- The round wall of a gramophone's wooden case, between a plinth ring and a top ring.
- Each ring has a recess 276.4 mm in diameter and 10 mm deep; the recess floors are 130 mm apart. The wall is glued into both.
- The clockwork inside needs a clear circle of 253 mm.
- Heights from the wall's lower edge: a 10 mm crank rod passes through at 88 mm. Its outer bearing is centred on the rod at assembly and held by two 3 mm wood screws, 16 mm above and below the rod.
- A quarter turn round, anticlockwise from above, two M5 screws at 42 and 98 mm hold a bracket with horn and arm, about 2 kg.
- Heated rooms; the outside is on show.
- 400 a year.

The wall has to be round, stiff and thin enough to clear the clockwork. I laminate it on a former from six birch plies of 1.5 mm, with staggered butts. Each ply strains by about 0.75 / 133 = 0.6%, where one 9 mm board would strain by over 3%.

The ring is 276 mm outside and 258 mm inside, which leaves 2.5 mm round the motor and a 0.2 mm glue line in each recess. It is a plain 130 mm length, so it can go in either way up; the holes are drilled after gluing, all but the wood screws' pilots. The crank's hole is 14 mm, 2 mm clear of the rod all round, so that the bearing can be moved to suit. The bracket's holes are 5.5 mm for M5. The wood screws get 2.1 mm pilots, which the wall comes without: at fixed places they would hold the bearing and make the 2 mm useless. They are drilled at assembly, once the bearing is centred on the rod, through its own screw holes and 8 mm deep, so that no chips fall into the clockwork. The outside is stained and lacquered with the rest of the case.

The part in FreeCAD (millimetres):

```python
"""Drum. Its lower edge stands at z = 34; the crank is at +x, the bracket at +y."""

import FreeCAD as App
import Part
from FreeCAD import Vector

PLINTH_Z = 44
CORNICE_Z = 154
DRUM_R = 138
HOUSED = 10
PLIES, PLY = 6, 1.5  # the drum is laminated on a former from birch plies, whose butts are staggered
CRANK_WAY = 14  # the bearing's pilots are drilled at assembly, once it is centred on the rod
CRANK_Z = 122
SOLE_Z = 104
BRACKET_SCREWS = 56
CLEAR = {1.6: 1.8, 2: 2.2, 3: 3.4, 4: 4.5, 5: 5.5}
DRUM_WALL = PLIES * PLY
INSIDE_R = DRUM_R - DRUM_WALL
BRACKET_SCREWS_Z = [SOLE_Z + side * BRACKET_SCREWS / 2 for side in (1, -1)]

base = Vector(0, 0, PLINTH_Z - HOUSED)
height = CORNICE_Z - PLINTH_Z + 2 * HOUSED
drum = Part.makeCylinder(DRUM_R, height, base).cut(Part.makeCylinder(INSIDE_R, height, base))

hole_start = INSIDE_R - DRUM_WALL
hole_length = 3 * DRUM_WALL
holes = [Part.makeCylinder(CRANK_WAY / 2, hole_length, Vector(hole_start, 0, CRANK_Z), Vector(1, 0, 0))]
for z in BRACKET_SCREWS_Z:
    holes.append(Part.makeCylinder(CLEAR[5] / 2, hole_length, Vector(0, hole_start, z), Vector(0, 1, 0)))

result = drum.cut(holes)
Part.show(result)
```
